Close the open front of a drone's computer case and keep its circuit board in place. The datum is the middle of the case's back, z toward the opening.

- Case: 84 mm in x, 112 mm in y, 4 mm outer corners, 2 mm walls ending at z = 30.
- Board: rests on the case's bosses, upper face at z = 7.6. Board and case have clearance holes at (±35, ±49), reachable from the back.
- Two slots run down from the wall's edge so that the board can drop in with its jacks. One is in the wall at y = −55, from x = −29 to −11; plugs need it free up to z = 22.5. The other is in the wall at x = 41, from y = −38.5 to −25.5, free up to z = 18.5.
- Showers; the board is varnished. No outside load beyond handling.
- We build 100 a year.

One part does three jobs here: it covers, it clamps the board, and it fills what the jacks leave open. Sintered PA12 makes all that in one piece, and 100 a year would not repay a mould.

The cover is a 2 mm plate with the case's outline. A rim 2 mm deep drops inside the walls with 0.3 mm of play and centres it.

Four 7 mm posts run down to the board at z = 7.6. Screws from the back pass case and board and bite into 2.3 mm pilots in the posts. The same four screws hold lid and board, and the front shows no heads.

Two tongues slide into the wall slots with 0.15 mm of play a side. They end at z = 22.6 and 18.6, just above the plugs. The lid has no seal, so it sheds rain but isn't watertight; the varnish covers the rest. A shallow ring is sunk in the front.

CAD program (CadQuery, mm):

```python
"""Computer lid."""

import cadquery as cq


def four(x, y):
    return [(x, y), (x, -y), (-x, y), (-x, -y)]


WALL = 2
GAP = 0.3
BOARD = 1.6
PILOT = 2.3
CASE = (84, 112, 32)
CASE_R = 4
CARRIER_Z = 6
CASE_SCREWS = four(35, 49)
NET_X = -20
FEED_Y = -32
CASE_NOTCHES = [(NET_X, (WALL - CASE[1]) / 2, 18, WALL, 15), ((CASE[0] - WALL) / 2, FEED_Y, WALL, 13, 11)]


def block(x, y, z, r=0):
    """A pad or pocket between two values on each axis, with upright corners of radius r."""
    body = cq.Workplane("XY", origin=(sum(x) / 2, sum(y) / 2, min(z))).box(
        abs(x[1] - x[0]), abs(y[1] - y[0]), abs(z[1] - z[0]), centered=(True, True, False)
    )
    return body.edges("|Z").fillet(r) if r else body


def span(size, middle=0):
    return middle - size / 2, middle + size / 2


length, width, height = CASE
part = block(span(length), span(width), (height - WALL, height), CASE_R).faces(">Z").edges().chamfer(1)

lip = block(span(length - 4.6), span(width - 4.6), (height - 4, height - WALL), 2)
lip = lip.cut(block(span(length - 8), span(width - 8), (height - 4, height - WALL), 1))
part = part.union(lip)

for x, y, along, across, above in CASE_NOTCHES:
    part = part.union(block(span(along - GAP, x), span(across - GAP, y), (CARRIER_Z + BOARD + above, height - WALL)))

screws = cq.Workplane("XY", origin=(0, 0, CARRIER_Z + BOARD)).pushPoints(CASE_SCREWS)
part = part.union(screws.circle(7 / 2).extrude(height - WALL - CARRIER_Z - BOARD))
part = part.cut(screws.circle(PILOT / 2).extrude(10))

groove = (
    cq.Workplane("XZ", origin=(16, -5, 0))
    .polyline([(8 / 2, height), (9 / 2, height - 0.8), (13 / 2, height - 0.8), (14 / 2, height)])
    .close()
    .revolve(360, (0, 0, 0), (0, 1, 0))
)
result = part.cut(groove)
```
